A player's forefinger pushes this button to move the slide of a chromatic harmonica, thousands of times a week.

- It goes on the slide's stainless tang, 6.2 mm wide, 0.6 mm thick and 4 mm long, with its end corners rounded to 0.5 mm. Datum: the tang's root.
- The travel is 4.75 mm along the tang. When pressed, the root stops 3.75 mm from the instrument's end face, which the button must not touch.
- Normal push: up to 3.5 N. A hard push against the stops: 60 N, straight along the tang.
- It must stay on when pulled, be comfortable under a fingertip, and resist sweat.
- Yearly need: 5,000.

The push should go straight into the tang's end, with the joint left to resist pulling only. So the shank has a slit exactly 4 mm deep, and its floor rests on the tang. Between its rounded corners 5.2 mm of the tang's end bears, so at 60 N the stress is 60 / (5.2 × 0.6) = 19 MPa.

The slit is 0.7 mm wide, a stock saw's width, which leaves 0.05 mm a side for solder. The 6.4 mm shank just covers the 6.2 mm tang. It starts at the tang's root, so it keeps the full 3.75 mm from the end face.

The head is 9.5 mm across and 2.8 mm thick. Its rim is rounded to 1 mm, and a dish 0.1 mm deep centres the finger. I turn the button from free-cutting C360 brass, which also solders well, and nickel-plate it against sweat.

The model, in FreeCAD:

```python
"""Button. Along Z, with the slit shank's end on Z = 0."""

import FreeCAD as App
import Part
from FreeCAD import Vector

TANG_L = 4
BUTTON_D, BUTTON_H, BUTTON_R = 9.5, 2.8, 1
BUTTON_DISH, DISH_D = 0.1, 7
SHANK_D, SHANK_L, SLIT_W = 6.4, 4.4, 0.7

top = SHANK_L + BUTTON_H
dish_r = ((DISH_D / 2) ** 2 + BUTTON_DISH**2) / (2 * BUTTON_DISH)

dish = Part.makeSphere(dish_r, Vector(0, 0, top - BUTTON_DISH + dish_r))
slit = Part.makeBox(BUTTON_D, SLIT_W, TANG_L, Vector(-BUTTON_D / 2, -SLIT_W / 2, 0))

button = Part.makeCylinder(BUTTON_D / 2, BUTTON_H, Vector(0, 0, SHANK_L))
rims = [e for e in button.Edges if isinstance(e.Curve, Part.Circle)]
button = button.makeFillet(BUTTON_R, rims)

shank = Part.makeCylinder(SHANK_D / 2, SHANK_L)
button = button.fuse(shank).cut(dish).cut(slit).removeSplitter()

result = button
Part.show(result)
```
